Two rigid pipes link the main manifold of a moulding machine's hydraulics to the block where the injection unit's hoses start. One carries pressure and the other the return; both follow the same route, 60 mm apart, so one design should serve.

Take the centre of the manifold's port as datum. The port faces out horizontally. The block's port is 129 mm further out and 135 mm higher, directly in line, and faces down. Both ports have cutting ring fittings for 28 mm pipe. In each, the pipe's end stops 22 mm from the port's face, and the fitting reaches to 44 mm.

Flow is 110 L/min of warm mineral oil in the pressure pipe. The return carries up to 139 L/min during injection, because the injection cylinders take in oil on the rod side and push out more on the full side. Working pressure is 160 bar, with relief at 175 bar, and it pulses with every machine cycle. We need 3,000 pipes a year.

Both ports lie in one plane at right angles, so a single 90 degree bend joins them. The pipe is bent from 28 mm tube in S235, which is soft enough for a cutting ring to bite into.

I designed for the pressure line and use the same pipe for the return. A 3 mm wall leaves a 22 mm bore. At 175 bar the bore sees 17.5 x (14² + 11²) / (14² - 11²) = 74 MPa, less than a third of the steel's yield strength. The oil runs at 1,833,000 / 380 = 4,800 mm/s. In the return it reaches 2,317,000 / 380 = 6,100 mm/s. That is fast for a return line, but its dynamic pressure is only 870 x 6.1² / 2 = 16,000 Pa, or 0.16 bar, and so short a pipe with one bend loses less than that.

The bend's centreline radius is 56 mm, twice the diameter. It leaves straight ends of 51 and 57 mm. Of each, 22 mm lies inside the fitting, and 29 and 35 mm remain outside, so the cutting rings and nuts sit on round, straight tube.

From their stops in the fittings the legs measure 107 and 113 mm to the corner.

The fittings are the weak spot. Those for 28 mm pipe belong to the light series, whose standard rating in this size is 100 bar, 75 bar short of the relief pressure. I therefore specify fittings of a make that rates the 28 mm size for 175 bar or more. The return pipe gets the same ones, so that no 100 bar fitting can end up in the pressure line.

The model, in FreeCAD:

```python
"""Oil pipe."""

import FreeCAD as App
import Part
from FreeCAD import Vector

BASE = dict(wall=6)
TANK = dict(x=(-910, -151))
MAIN_BLOCK = dict(at=(-275, 530), size=(144, 220, 90), pad=20, unit=25)
HOSE_BLOCK = dict(at=(-1155, 740), size=(120, 100, 130))
OIL_PIPE = dict(d=28, wall=3, bend=56, stop=22)  # with cutting ring fittings rated for 175 bar or more

# From the main block's port to the hose block's feed
OIL_PIPE_RUN = Vector(
    HOSE_BLOCK["at"][0] - (TANK["x"][0] - BASE["wall"] - MAIN_BLOCK["pad"] - MAIN_BLOCK["size"][2]),
    0,
    HOSE_BLOCK["at"][1] - HOSE_BLOCK["size"][1] / 2 - (MAIN_BLOCK["at"][1] + MAIN_BLOCK["unit"]),
)


def tube_section(centre, direction):
    radius = OIL_PIPE["d"] / 2
    rings = [Part.Wire(Part.makeCircle(r, centre, direction)) for r in (radius, radius - OIL_PIPE["wall"])]
    return Part.makeFace(rings, "Part::FaceMakerBullseye")


bend = OIL_PIPE["bend"]
start = Vector(-OIL_PIPE["stop"], 0, 0)
bend_start = Vector(OIL_PIPE_RUN.x + bend, 0, 0)
bend_centre = Vector(OIL_PIPE_RUN.x + bend, 0, bend)
bend_end = Vector(OIL_PIPE_RUN.x, 0, bend)
end = Vector(OIL_PIPE_RUN.x, 0, OIL_PIPE_RUN.z - OIL_PIPE["stop"])

level = tube_section(start, Vector(-1, 0, 0)).extrude(bend_start - start)
elbow = tube_section(bend_start, Vector(-1, 0, 0)).revolve(bend_centre, Vector(0, 1, 0), 90)
upright = tube_section(bend_end, Vector(0, 0, 1)).extrude(end - bend_end)

pipe = level.multiFuse([elbow, upright]).removeSplitter()

result = pipe
Part.show(result)
```
